Inside a servo's top case, in a room of 38.4 × 18.1 mm, this carrier stands on the rim of a metal case 17.6 mm wide inside and holds gears true to their motor. Up from that rim and along from the output axis, it takes a bearing of 6 mm bore at 5.4 mm on the axis, under 211 N, with a potentiometer below (4 mm bush, 3 mm shaft, screws at ±6.3 mm); a 3.5 × 1.8 mm pin insert, foot at 1.6 mm, 11.2 mm along, under a 15.7 mm wheel at 3.6 mm; the motor at 20.35 mm, face at 0.8 mm, with a 4.5 mm boss, two screws at ±5.2 mm and a pinion up to 5.2 mm; and a 2 mm pin at 20.65 mm, foot at 7.1 mm, inside a turning cup of 7.8 mm bore. Two 1.6 mm dowels come from above at 6.35 mm, ±7.5 mm. The room's middle lies 10.15 mm along. Four 2 mm case screws pass the carrier's corners, 7.75 mm behind the output axis and 28.05 mm along, at ±7.75 mm, and the top case's columns round them clamp it at 3.3 mm; 50,000 are needed yearly.

All the gear centres start from this piece, so one PA6-GF30 moulding holds them. It is a 1.4 mm plate with a rim, on feet and a skirt that stand on the metal case, and two tongues reach 1.2 mm into it.

The far pin lies almost over the motor pinion. A 6.6 mm bridge therefore spans the pinion and carries the pin's seat, and it fits inside the turning cup. Its window opens toward the wheel, with edges leaning 3° so that the mould's halves shut on a slope.

The motor's boss enters a bore with 0.02 mm of play, which sets the first mesh. The bearing's inner ring slides on a 5.99 mm spigot. That post is hollow for the potentiometer's shaft and is tied to the rim by ribs.

The dowel holes are hexagons. They touch each dowel on six lines that can crush, so a dowel slightly over size still enters and sits without play.

The model, in FreeCAD:

```python
"""Deck. Z runs up from the servo's bottom face, so the rim of the metal middle case lies at z = 20.
X starts at the middle of the case: the output axis stands at x = 10.15, and the brief's distances along from it run toward -X."""

import math
import FreeCAD as App
import Part
from FreeCAD import Vector

CASE_L = 40.5
CASE_W = 20.2
SEAM_Z = 20.0  # seam between middle case and top case
WALL = 1.1  # moulded walls
DRAFT = 0.6  # degrees, long walls
BOSS_DRAFT = 1.0  # degrees, bosses and ribs
SHUT_OFF = 3.0  # degrees, edges of a window on which the mould's halves shut
LEAD_IN = 0.3  # chamfer at seats and spigots
FINE_LEAD_IN = 0.15  # the same on pins, pinions and inserts
FIT, MOULDED_FIT = 0.05, 0.1  # play between machined faces, and where one is moulded
SCREW_X, SCREW_Y = 17.9, 7.75
CASE_SCREW_HOLE = 2.2
FIRST_WHEEL_MODULE, FIRST_WHEEL_COUNT, FIRST_WHEEL_SHIFT = 0.3, 50, 0.1
FIRST_WHEEL_TIP_D = FIRST_WHEEL_MODULE * (FIRST_WHEEL_COUNT + 2 + 2 * FIRST_WHEEL_SHIFT)
OUTPUT_X = (CASE_L - CASE_W) / 2
MIDDLE_X = OUTPUT_X - 11.2
FAR_X = MIDDLE_X - 9.45
MOTOR_X = MIDDLE_X - 9.15
FIRST_WHEEL_Z = 23.6
SECOND_WHEEL_Z = 25.2
THIRD_WHEEL_Z, THIRD_WHEEL_T = 32.1, 3.0
HAT_H = 6.5
HAT_TOP_T = 2.9
STUB_PROUD = 0.1  # the stub stands out of the wheel and takes the thrust
PIN_D = 2.0
FAR_PIN_L = 9.8
INSERT_D, INSERT_L, INSERT_PRESS, INSERT_PROUD = 3.5, 1.8, 0.08, 0.2
INSERT_BOSS_D = 5.8
LOWER_INSERT_Z = FIRST_WHEEL_Z - STUB_PROUD - MOULDED_FIT - INSERT_L
UPPER_INSERT_Z = THIRD_WHEEL_Z + THIRD_WHEEL_T + STUB_PROUD + MOULDED_FIT
FAR_PIN_Z = UPPER_INSERT_Z + INSERT_L - 2 * MOULDED_FIT - FAR_PIN_L
BEARING_BORE = 6
BEARING_W = 3
LOWER_BEARING_Z = 25.4
RING_SLIP = 0.01
JOURNAL_D = BEARING_BORE - RING_SLIP
DOWEL_X = 3.8
DOWEL_Y = 7.5
DOWEL_D = 1.6
DOWEL_BOSS_D = 3.6  # its hexagonal hole touches the dowel on six lines, which crush if either is off size
DECK_L, DECK_W = 38.2, 17.9
GATE_ROOM = 0.4  # off the deck's length at the motor's end, where its gate's vestige stands
DECK_Z, DECK_T, DECK_RIM_Z = 20.8, 1.4, 23.3
SKIRT_X0, TONGUE_X0, TONGUE_X1, TONGUE_H = -3.0, 6.0, 14.0, 1.2
POST_D, POST_RIB_Z, POST_RIB_T, POST_RIB_PITCH = 7.0, 25.0, 1.4, 3.8  # carries the lower bearing
BRIDGE_D, BRIDGE_Z, BRIDGE_ROOM_Z, FAR_POST_D = 6.6, 26.8, 25.7, 4.0
WHEEL_GAP, PASSING_GAP = 0.25, 0.1  # beside a running wheel, and where it only passes on its way in
FAR_POST_Z = SECOND_WHEEL_Z + HAT_H - HAT_TOP_T - STUB_PROUD - MOULDED_FIT
MOTOR_BOSS_D = 4.5
MOTOR_PILOT_PLAY = 0.02  # the boss centres the motor, and so sets the first mesh
MOTOR_SCREW_Y = 5.2
MOTOR_SCREW_HOLE = 1.8
POT_H = 5.0
POT_BUSH_D = 4.0
POT_BUSH_H = 3.5
POT_SHAFT_D = 3.0
POT_SHAFT_L = 10.0
POT_SCREW_Y = 6.3
POT_SCREW_PILOT = 1.35
POT_EAR_T = 1.0
POT_BOSS_D = 3.6
SLEEVE_WALL = 1.3
DOWEL_PLACES = [(DOWEL_X, j * DOWEL_Y) for j in (-1, 1)]


def centred_box(length, width, height, x, z):
    """A box centred on (x, 0) that stands on z."""
    return Part.makeBox(length, width, height, Vector(x - length / 2, -width / 2, z))


def tapered_block(length, width, height, taper, x, y, z):
    """A block centred on (x, y) that stands on z and narrows upward on all sides."""
    inset = height * math.tan(math.radians(taper))
    l, w = length / 2, width / 2
    block = Part.makeWedge(-l, 0, -w, -w + inset, -l + inset, l, height, w, w - inset, l - inset)
    block.Placement = App.Placement(Vector(x, y, z), App.Rotation(Vector(1, 0, 0), 90))
    return block


def tapered_disc(radius, height, taper, x, z):
    """A round boss about (x, 0) that stands on z and narrows upward."""
    return Part.makeCone(radius, radius - height * math.tan(math.radians(taper)), height, Vector(x, 0, z))


def corner_blocks(z, height, radius):
    """A block in each corner of the case, rounded about its screw."""
    size = 4 * radius + 2
    reach = size / 2 - radius
    blocks = []
    for i in (-1, 1):
        for j in (-1, 1):
            x, y = i * (SCREW_X + reach), j * (SCREW_Y + reach)
            block = Part.makeBox(size, size, height, Vector(x - size / 2, y - size / 2, z))
            upright = [e for e in block.Edges if e.BoundBox.ZLength > height / 2]
            blocks.append(block.makeFillet(radius, upright))
    return Part.makeCompound(blocks)


def seat(x, d, mouth, floor, lead_in):
    """A round seat with a chamfered mouth."""
    way = Vector(0, 0, math.copysign(1, floor - mouth))
    start = Vector(x, 0, mouth)
    hole = Part.makeCylinder(d / 2, abs(floor - mouth), start, way)
    return hole.fuse(Part.makeCone(d / 2 + lead_in, d / 2, lead_in, start, way))


def make_bridge():
    height = BRIDGE_Z - top
    bridge = tapered_disc(BRIDGE_D / 2, height, BOSS_DRAFT, MOTOR_X, top)
    # open toward the first wheel
    bridge = bridge.cut(tapered_disc(FIRST_WHEEL_TIP_D / 2 + WHEEL_GAP, height, -SHUT_OFF, MIDDLE_X, top))
    # the post overhangs only the motor's bore
    bridge = bridge.fuse(tapered_disc(FAR_POST_D / 2, FAR_POST_Z - BRIDGE_ROOM_Z, DRAFT, FAR_X, BRIDGE_ROOM_Z))
    # the first wheel passes the post on its way in
    bridge = bridge.cut(Part.makeCylinder(FIRST_WHEEL_TIP_D / 2 + PASSING_GAP, FAR_POST_Z - top, Vector(MIDDLE_X, 0, top)))
    return bridge.cut(seat(FAR_X, PIN_D, FAR_POST_Z, FAR_PIN_Z, FINE_LEAD_IN))


def make_high_ribs():
    height = POST_RIB_Z - top
    length = (DECK_L - WALL) / 2 - OUTPUT_X
    ribs = []
    for side in (-1, 1):
        offset = side * POST_RIB_PITCH / 2
        ribs.append(tapered_block(POST_RIB_T, DECK_W - WALL, height, BOSS_DRAFT, OUTPUT_X + offset, 0, top))
        ribs.append(tapered_block(length, POST_RIB_T, height, BOSS_DRAFT, OUTPUT_X + length / 2, offset, top))
    # The draft rounds the inner corners where the ribs cross outside the post
    reach, size = (POST_RIB_PITCH + POST_RIB_T) / 2, POST_RIB_T / 2
    for side in (-1, 1):
        y = min(side * reach, side * (reach - size))
        corner = Part.makeBox(size, size, height, Vector(OUTPUT_X + reach - size, y, top))
        rounding = Part.makeCone(0, height * math.tan(math.radians(BOSS_DRAFT)), height, Vector(OUTPUT_X + reach, side * reach, top))
        ribs.append(corner.cut(rounding))
    return ribs[0].multiFuse(ribs[1:])


top, mouth = DECK_Z + DECK_T, LOWER_INSERT_Z + INSERT_L - INSERT_PROUD

# Plate with a rim, which turns inward round each corner
deck = tapered_block(DECK_L - GATE_ROOM, DECK_W, DECK_RIM_Z - DECK_Z, BOSS_DRAFT, GATE_ROOM / 2, 0, DECK_Z)
deck = deck.makeChamfer(FINE_LEAD_IN, [e for e in deck.Edges if e.CenterOfMass.z > DECK_RIM_Z - FINE_LEAD_IN])
pocket = centred_box(DECK_L - GATE_ROOM - 2 * WALL, DECK_W - 2 * WALL, DECK_RIM_Z - top, GATE_ROOM / 2, top)
deck = deck.cut(pocket.cut(corner_blocks(top, DECK_RIM_Z - top, CASE_SCREW_HOLE / 2 + WALL)))

# Feet and skirt stand on the middle case; two tongues enter it
foot_h = DECK_Z - SEAM_Z
skirt = Part.makeBox(CASE_L, CASE_W, foot_h, Vector(SKIRT_X0, -CASE_W / 2, SEAM_Z))
skirt = skirt.cut(centred_box(DECK_L - 2 * WALL, DECK_W - 2 * WALL, foot_h, 0, SEAM_Z))
skirt = skirt.fuse(corner_blocks(SEAM_Z, foot_h, CASE_SCREW_HOLE / 2 + WALL))
skirt = skirt.common(centred_box(DECK_L - GATE_ROOM, DECK_W, foot_h, GATE_ROOM / 2, SEAM_Z))
deck = deck.fuse(skirt)
deck = deck.cut(corner_blocks(SEAM_Z, DECK_RIM_Z - SEAM_Z, CASE_SCREW_HOLE / 2))  # the case screws pass its corners
outer, inner = CASE_W / 2 - SLEEVE_WALL - MOULDED_FIT, DECK_W / 2 - WALL
section = [(inner, SEAM_Z), (outer, SEAM_Z), (outer, SEAM_Z - TONGUE_H + LEAD_IN), (outer - LEAD_IN, SEAM_Z - TONGUE_H), (inner, SEAM_Z - TONGUE_H)]
for side in (-1, 1):
    points = [Vector(TONGUE_X0, side * y, z) for y, z in section]
    tongue = Part.Face(Part.makePolygon(points + points[:1]))
    deck = deck.fuse(tongue.extrude(Vector(TONGUE_X1 - TONGUE_X0, 0, 0)))

# Bosses and holes for the top case's dowels
dowel_h = DECK_RIM_Z - SEAM_Z
for x, y in DOWEL_PLACES:
    boss = Part.makeCylinder(DOWEL_BOSS_D / 2, dowel_h, Vector(x, y, SEAM_Z))
    deck = deck.fuse(boss.common(centred_box(DECK_L, DECK_W - WALL, dowel_h, 0, SEAM_Z)))
corner_r = DOWEL_D / 2 / math.cos(math.radians(30))
for x, y in DOWEL_PLACES:
    points = [Vector(x + corner_r * math.cos(math.radians(60 * i)), y + corner_r * math.sin(math.radians(60 * i)), SEAM_Z) for i in range(6)]
    hexagon = Part.Face(Part.makePolygon(points + points[:1]))
    deck = deck.cut(hexagon.extrude(Vector(0, 0, dowel_h)))
    deck = deck.cut(Part.makeCone(DOWEL_D / 2 - FIT, DOWEL_D / 2 + LEAD_IN - FIT, LEAD_IN, Vector(x, y, DECK_RIM_Z - LEAD_IN)))

# Bosses for the potentiometer's ears
ear_h = POT_H - POT_EAR_T
for side in (-1, 1):
    deck = deck.fuse(Part.makeCone(POT_BOSS_D / 2, POT_BOSS_D / 2 - ear_h * math.tan(math.radians(DRAFT)), ear_h,
                                   Vector(OUTPUT_X, side * POT_SCREW_Y, DECK_Z), Vector(0, 0, -1)))

# Post for the lower bearing, with three pairs of high ribs to the rim, and a low pair under the first wheel
deck = deck.fuse(make_high_ribs())
for side in (-1, 1):
    deck = deck.fuse(tapered_block(OUTPUT_X - MIDDLE_X, POST_RIB_T, mouth - top, BOSS_DRAFT,
                                   (OUTPUT_X + MIDDLE_X) / 2, side * POST_RIB_PITCH / 2, top))
# the inner ring stands on this shoulder
post = tapered_disc(POST_D / 2, LOWER_BEARING_Z - top, DRAFT, OUTPUT_X, top)
post = post.cut(tapered_disc(FIRST_WHEEL_TIP_D / 2 + WHEEL_GAP, LOWER_BEARING_Z - top, -DRAFT, MIDDLE_X, top))
deck = deck.fuse(post)
spigot, end = JOURNAL_D / 2, LOWER_BEARING_Z + BEARING_W
journal = Part.makeCylinder(spigot, end - LEAD_IN - top, Vector(OUTPUT_X, 0, top))
journal = journal.fuse(Part.makeCone(spigot, spigot - LEAD_IN, LEAD_IN, Vector(OUTPUT_X, 0, end - LEAD_IN)))
deck = deck.fuse(journal)

# Boss for the middle pin's insert, and the bridge that carries the far pin over the motor pinion
deck = deck.fuse(Part.makeCylinder(INSERT_BOSS_D / 2, mouth - top, Vector(MIDDLE_X, 0, top)))
deck = deck.cut(seat(MIDDLE_X, INSERT_D - INSERT_PRESS, mouth, LOWER_INSERT_Z, FINE_LEAD_IN))
deck = deck.fuse(make_bridge())

bore = (MOTOR_BOSS_D + MOTOR_PILOT_PLAY) / 2
room = seat(MOTOR_X, 2 * bore, DECK_Z, top, LEAD_IN)
room = room.fuse(tapered_disc(bore, BRIDGE_ROOM_Z - top, BOSS_DRAFT, MOTOR_X, top))
deck = deck.cut(room)
deck = deck.cut(seat(OUTPUT_X, POT_BUSH_D + MOULDED_FIT, DECK_Z, DECK_Z + POT_BUSH_H + LEAD_IN, LEAD_IN))
deck = deck.cut(Part.makeCylinder(POT_SHAFT_D / 2 + MOULDED_FIT, POT_SHAFT_L, Vector(OUTPUT_X, 0, DECK_Z)))
for side in (-1, 1):
    deck = deck.cut(Part.makeCylinder(MOTOR_SCREW_HOLE / 2, DECK_T, Vector(MOTOR_X, side * MOTOR_SCREW_Y, DECK_Z)))
    deck = deck.cut(Part.makeCylinder(POT_SCREW_PILOT / 2, POT_H + DECK_T, Vector(OUTPUT_X, side * POT_SCREW_Y, DECK_Z - POT_H)))

result = deck.removeSplitter()
Part.show(result)
```
